- Moving frame of a lift: four screw nuts raise it 60 mm, and it carries four columns with a 300 kg deck load, up to 50 off centre.
- Datum: lift centre; x across, y along.
- Nuts at (±150, ±103): body 32, flange 58 below, four M6 threads on a 47 circle. They must find their own centres.
- Guide bushes at (±195, ±52): body 28, four screws on a 38 circle, 0.1 of play on fixed posts.
- Columns at (±180, ±150): 25 in diameter with two flats 19 apart and an M8 thread in the foot. They must not turn.
- The posts stand on an aluminium plate, which warms by 20 K in use.
- Two inductive limit switches, one above the other at x = -88 with their faces at y = 96, sense the frame's inner edge from up to 4 away.
- Keep clear: fixed units within x ±110, y ±96; cable supports beyond |y| = 138 where |x| < 120; anything beyond |x| = 222 or |y| = 166.
- 200 a year.

Warmth picks the material. Over the 390 mm between guides, a steel frame would grow 0.09 less than the aluminium plate at 20 K, and the bushes have only 0.1 of play. So this is 12 mm aluminium 6061.

It is a ring round a 224 x 196 window, with an ear at each corner for a column. The window's edge at y = 98 passes the limit switches at 2, within their reach. Between the ears the edge stays at y = 132, which clears the cable supports by 6. The fullest column puts about 1 kN on its ear. Across the nut's outer screw holes, 30 from the column, about 60 of width is left, and that bends at only 20 MPa. The sides are weakest across a bush seat, where about 47 of width is left: the column stands 47 outside the nut along y, and its 1 kN bends them at about 42 MPa. 6061-T6 yields at 240 or more.

Holes of 7 mm let the M6 screws, and so each nut, float by 0.5 until the lead screws have centred them. The columns stand in milled pockets 3 deep that fit their flats, so they cannot turn as the deck is screwed on.

The laser cuts the blank. Bush seats and pockets are milled, since the guides depend on their places. Two side windows save about 0.25 kg.

The model, in CadQuery:

```python
"""Lift frame."""

import math
import cadquery as cq

SCREW_AT = (150, 103)
POST_AT = (195, 52)
COLUMN_AT = (180, 150)
LIFT_FRAME_T = 12
LIFT_FRAME_W = 440
LIFT_WINDOW = (224, 196)
NUT_D = 32
NUT_PCD = 47
NUT_HOLE = 7
BUSH_D = 28
BUSH_PCD = 38
COLUMN_D = 25
COLUMN_FLATS, COLUMN_SINK = 19, 3
CLEAR = {3: 3.4, 4: 4.5, 5: 5.5, 6: 6.6, 8: 9, 10: 11}


def polar(r, angle, at=(0, 0)):
    return at[0] + r * math.cos(math.radians(angle)), at[1] + r * math.sin(math.radians(angle))


def circle_of(pcd, count, start=0, at=(0, 0)):
    return [polar(pcd / 2, start + 360 * k / count, at) for k in range(count)]


def four(x, y, at=(0, 0)):
    return [(at[0] + a * x, at[1] + b * y) for a, b in ((1, -1), (1, 1), (-1, 1), (-1, -1))]


def opening(points, w, h, r, z=0, depth=LIFT_FRAME_T):
    return (
        cq.Workplane("XY", origin=(0, 0, z))
        .pushPoints(points)
        .rect(w, h)
        .extrude(depth)
        .edges("|Z")
        .fillet(r)
    )


SCREWS, POSTS, COLUMNS = four(*SCREW_AT), four(*POST_AT), four(*COLUMN_AT)
NUT_SCREWS = [p for at in SCREWS for p in circle_of(NUT_PCD, 4, 45, at)]


def make_lift_frame():
    """Aluminium like the lift plate and the deck, so that warmth does not bind the guides."""
    x, y = LIFT_FRAME_W / 2, COLUMN_AT[1] + 14
    quarter = [(x, 80), (COLUMN_AT[0] + 17, 92), (COLUMN_AT[0] + 17, y), (COLUMN_AT[0] - 24, y), (SCREW_AT[0] - 28, 132)]
    half = [(a, -b) for a, b in quarter[::-1]] + quarter
    frame = (
        cq.Workplane("XY")
        .polyline(half + [(-a, -b) for a, b in half])
        .close()
        .extrude(LIFT_FRAME_T)
        .edges("|Z")
        .fillet(10)
        .cut(opening([(0, 0)], *LIFT_WINDOW, 10))
        .cut(opening([(-147, 0), (147, 0)], 34, 116, 12))
    )
    frame = (
        frame.faces(">Z")
        .workplane(origin=(0, 0, LIFT_FRAME_T))
        .pushPoints(SCREWS)
        .hole(NUT_D + 2)
        .pushPoints(POSTS)
        .hole(BUSH_D)
        .pushPoints(NUT_SCREWS)
        .hole(NUT_HOLE)  # each nut floats by 0.5, and finds its screw before it is tightened from above
        .pushPoints([p for at in POSTS for p in circle_of(BUSH_PCD, 4, 45, at)])
        .hole(4)
        .pushPoints(COLUMNS)
        .hole(CLEAR[8])
    )
    # these pockets place the columns, and keep them from turning
    return frame.cut(
        opening(COLUMNS, COLUMN_D + 0.2, COLUMN_FLATS + 0.2, 4.5, LIFT_FRAME_T - COLUMN_SINK, COLUMN_SINK)
    )


result = make_lift_frame()
```
